The rod of a small air cylinder carries the piston's force out through a seal to a screwed-on end fitting. Lengths run from its rear end.
- Rear: seats in a 6.35 mm socket, 1.5 mm deep. A 6-32 screw enters 4.85 mm.
- Middle: slides 25.4 mm through a bronze bearing of 6.35 mm bore and a greased O-ring, whose bore is 5.64 mm when fitted. The rod is pushed through that ring from behind, front end first.
- Front: the end fitting's shoulder sits at 38.2 mm. Its 8-32 stud is 7.5 mm long.
- With the rod drawn in, only 1.1 mm shows between bearing and fitting. A hex key in the rear screw is available to hold the rod while the fitting is tightened.
- Load: 250 N each way at every stroke, no side load.
- Indoors, no oil in the air; 1,500 a year.

A seal lasts only on a smooth, rustless surface, so the rod is 303 stainless, turned and tapped at both ends, then ground centreless to 6.31 mm. That leaves 0.04 mm in the bearing.

It is round over its whole 38.2 mm. Spanner flats would have to pass the seal or fit into 1.1 mm, and the key in the rear screw makes them needless.

The front end goes through the O-ring first. A 20 degree cone brings the tip down to 5.51 mm, smaller than the ring's fitted bore of 5.64 mm, so the edge can't catch it. The end face left round the 8-32 thread is 10.2 mm², and a 250 N push loads it to 25 MPa.

The front thread is 9 mm deep for the 7.5 mm stud, the rear one 6.5 mm for the screw's 4.85 mm, so both joints clamp before the screws run out of thread.

CAD program (FreeCAD, mm):

```python
"""Piston rod. The end that seats in the piston is z = 0."""

import math
import FreeCAD as App
import Part
from FreeCAD import Vector

INCH = 25.4
NO6 = {"d": 3.51, "pitch": INCH / 32, "drill": 2.7}  # 6-32 UNC
NO8 = {"d": 4.17, "pitch": INCH / 32, "drill": 3.4}  # 8-32 UNC
DRILL_POINT = 118
EDGE = 0.3
ROD_NOMINAL = INCH / 4
GLAND_W = 2.4
BUMPER_GIVE = 0.9  # how far the bumper behind the piston stands out of its seat
BODY_L = 43.3
LEAD_ANGLE = 30
POCKET_DEPTH = 1.5
PLUG_L = 4
PLUG_X = -POCKET_DEPTH  # outer face of the plug that closes the cylinder's rear, from the body's rear face
PISTON_X = PLUG_X + PLUG_L + BUMPER_GIVE
PISTON_SKIRT, PISTON_LAND = 2.8, 0.8  # behind and before the seal; the skirt is the rod's second bearing
PISTON_L = PISTON_SKIRT + GLAND_W + PISTON_LAND
SOCKET_L = 1.5  # for the rod, which it keeps in line
ROD_D = ROD_NOMINAL - 0.04
ROD_OUT = 2.8  # beyond the body when drawn in
ROD_X = PISTON_X + PISTON_L - SOCKET_L
ROD_L = BODY_L + ROD_OUT - ROD_X
ROD_LEAD_IN, ROD_LEAD_ANGLE = 0.4, 20  # its tip is smaller than the fitted seal's bore
ROD_THREAD, ROD_DRILL = 9, 11  # depths of the 8-32 UNC thread for the end fitting
ROD_REAR_THREAD, ROD_REAR_DRILL = 6.5, 8.5  # the same of the 6-32 UNC thread for the piston screw


def blind_hole(d, depth, drill_d, drill_depth):
    """A tapped or plain hole from z = 0 down, with its drilled end and the drill's point."""
    point = drill_d / 2 / math.tan(math.radians(DRILL_POINT / 2))
    down = Vector(0, 0, -1)
    thread = Part.makeCylinder(d / 2, depth, Vector(0, 0, 0), down)
    drill = Part.makeCylinder(drill_d / 2, drill_depth, Vector(0, 0, 0), down)
    tip = Part.makeCone(drill_d / 2, 0, point, Vector(0, 0, -drill_depth), down)
    return thread.multiFuse([drill, tip]).removeSplitter()


def run_of(rise, angle=LEAD_ANGLE):
    """Length of a lead-in cone of that radial size."""
    return rise / math.tan(math.radians(angle))


rod_end = blind_hole(NO8["d"], ROD_THREAD, NO8["drill"], ROD_DRILL)
rear_end = blind_hole(NO6["d"], ROD_REAR_THREAD, NO6["drill"], ROD_REAR_DRILL)

rod_r = ROD_D / 2
lead_l = run_of(ROD_LEAD_IN, ROD_LEAD_ANGLE)
rear_edge = Part.makeCone(rod_r - EDGE, rod_r, EDGE)
shank = Part.makeCylinder(rod_r, ROD_L - lead_l - EDGE, Vector(0, 0, EDGE))
lead_in = Part.makeCone(rod_r, rod_r - ROD_LEAD_IN, lead_l, Vector(0, 0, ROD_L - lead_l))

rod = shank.multiFuse([rear_edge, lead_in]).removeSplitter()
rod = rod.cut(rear_end.rotated(Vector(0, 0, 0), Vector(1, 0, 0), 180))
rod = rod.cut(rod_end.translated(Vector(0, 0, ROD_L)))

result = rod
Part.show(result)
```
